A pool robot has a sealed stop button, sunk behind a 22 mm window in its shell. Something must hold the button on the frame, so that a thumb pushing at up to 50 N loads neither the shell nor the lead.

The button's axis is the datum. Its M16 body passes through from the front; the bezel is 19 mm across, and a thin nut, 19 mm across flats and 3 mm thick, clamps from behind. Two frame bosses, 8 mm in diameter, stand 24 mm to the left and right, all in one plane, and take 3.5 mm screws from the front. The shell leaves a round room of 90 mm. The place is flooded with chlorinated or salted water; 2,000 are needed a year.

Everything lies in one plane, so a flat plate is enough. At 2,000 a year it is cut by laser from 316, which stands pool water without paint, and tumbled to take off the burr.

Thickness follows from the thumb. With 50 N in the middle of a 48 mm span the moment is 600 N mm, carried by the 11.8 mm left beside the button's hole. At 1.5 mm thick that gives about 136 MPa, still elastic in 316.

The outline is 62 × 28 mm. It covers the bezel and the nut, leaves 7 mm outside each screw centre and fits the 90 mm room easily. The centre hole is 16.2 mm for the M16 body, and the screw holes are 4 mm. Corners are rounded at 4 mm.

The part in FreeCAD (millimetres):

```python
"""Button plate."""

import FreeCAD as App
import Part
from FreeCAD import Vector

BUTTON_D = 16
PLATE_SIZE = (62, 28)
PLATE_T = 1.5
PLATE_EAR = 24

PLATE_HOLES = [(-PLATE_EAR, 0), (PLATE_EAR, 0)]

length, width = PLATE_SIZE
plate = Part.makeBox(length, width, PLATE_T, Vector(-length / 2, -width / 2, 0))
plate = plate.makeFillet(4, [e for e in plate.Edges if e.BoundBox.ZLength > PLATE_T / 2])

holes = [Part.makeCylinder(4 / 2, PLATE_T + 2, Vector(x, y, -1)) for x, y in PLATE_HOLES]
holes.append(Part.makeCylinder((BUTTON_D + 0.2) / 2, PLATE_T + 2, Vector(0, 0, -1)))

result = plate.cut(holes)
Part.show(result)
```
